Needed: a coloured grip at the front of a server slide's inner rail, which also pushes the middle rail home. Distances run rearward from the post's seat; heights are from the server's side.

- The inner rail's web is 1.2 mm thick and starts at 5. Its upright sides leave 17.3 mm between them.
- Two 2.5 mm rivets come up through the web at 16, 4.5 mm either side of centre.
- With the slide closed, the cap of the middle rail has its front face at 5, from 11 to 16.4 mm off centre. Push there with up to 100 N.
- Stay behind the post's seat, and below 7.45, where fixed latch parts hang.
- The rivets pass under the cap as the rail runs out; it leaves a height of 5.0.
- Bare fingers use it; 100,000 a year.

Colour and a soft edge point to a moulding, and PA6 is tough enough for the knocks. A front plate 42 mm wide, 3.2 mm thick and 7.2 mm high closes the rail's end. Its ears do the pushing, over the full 5.4 mm of the cap's face on each side.

The push tries to shove the tab off the rail's front, so the rivets must hold it. A plug 2 mm thick and 16.6 mm wide runs back between the rail's sides and takes both of them. Bearing is 100 / (2 × 2.5 × 2) = 10 MPa. The cap bears on each ear 5.4 mm from the plug on average, which gives 50 × 5.4 / (7.2 × 3.2² / 6) = 22 MPa in bending.

Fingers need a face toward the rear to hook behind. A 26 mm plate would push well, but end 3.4 mm inside the cap's sides, so that fingers could only pinch its ends; a recess in its front would be open toward the pull and help little. At 42 mm the plate stands 4.6 mm past each side of the cap, with 26 mm free behind it for the fingertips, up to the outer rail at 31.

The edges of the front and of both ends are rounded to 1.3 mm, save along the foot. The rear edge between the ends stays square, to bear fully on the cap.

With the same slides in the units above and below, 44.45 mm apart, only 2.45 mm is left between the tabs. Fingertips must then come in from the server's side, before the server is on, through 44.45 / 2 − 16.4 = 5.8 mm between the cap and the next server. That is tight. Try a printed one first, with servers fitted above and below.

The part in OpenSCAD (millimetres):

```openscad
// Pull tab. Its plug is riveted on the web of the inner rail; its ears meet the end cap and drive the middle rail home.

$fn = 96;
eps = 0.01;

INNER_T = 1.2;
INNER_Y = 5;
RIVET_HOLE = 2.6;
DRAFT = 0.6;
// stands past the end cap's sides, for fingertips to hook behind
PULL_W = 42;
PULL_L = 3.2;
PULL_TOP = 7.2;
PULL_R = 1.3;
PLUG_Z = INNER_T;
PLUG_T = 2;
PLUG_W = 16.6;
PLUG_L = 16;
PLUG_RIVETS = [for (side = [-1, 1]) [side * 4.5, INNER_Y + PLUG_L - 5]];

// round at the side and on top, square along the rear edge
module rear_corner(side) {
    intersection() {
        rotate([DRAFT, -side * DRAFT, 0])
            cylinder(h = 4 * PULL_R, r = PULL_R, center = true);
        rotate([-90, 0, 0])
            cylinder(h = 2 * PULL_R, r = PULL_R);
    }
}

module tab() {
    x = PULL_W / 2 - PULL_R;
    front = INNER_Y - PULL_L + PULL_R;
    rear = INNER_Y - PULL_R;
    z = PULL_TOP - PULL_R;
    inset = (z - PLUG_Z) * tan(DRAFT);

    // all but the long rear edge, which bears on the cap
    hull()
        for (side = [-1, 1]) {
            for (y = [front, rear])
                translate([side * x, y, 0])
                    cylinder(h = PLUG_Z, r = PULL_R);
            translate([side * (x - inset), front + inset, z])
                sphere(r = PULL_R);
            translate([side * (x - inset), rear - inset, z])
                rear_corner(side);
        }
}

module plug() {
    difference() {
        translate([-PLUG_W / 2, INNER_Y - 1, PLUG_Z])
            cube([PLUG_W, PLUG_L + 1, PLUG_T]);
        for (p = PLUG_RIVETS)
            translate([p[0], p[1], PLUG_Z - eps])
                cylinder(h = PLUG_T + 2 * eps, d = RIVET_HOLE);
    }
}

union() {
    tab();
    plug();
}
```
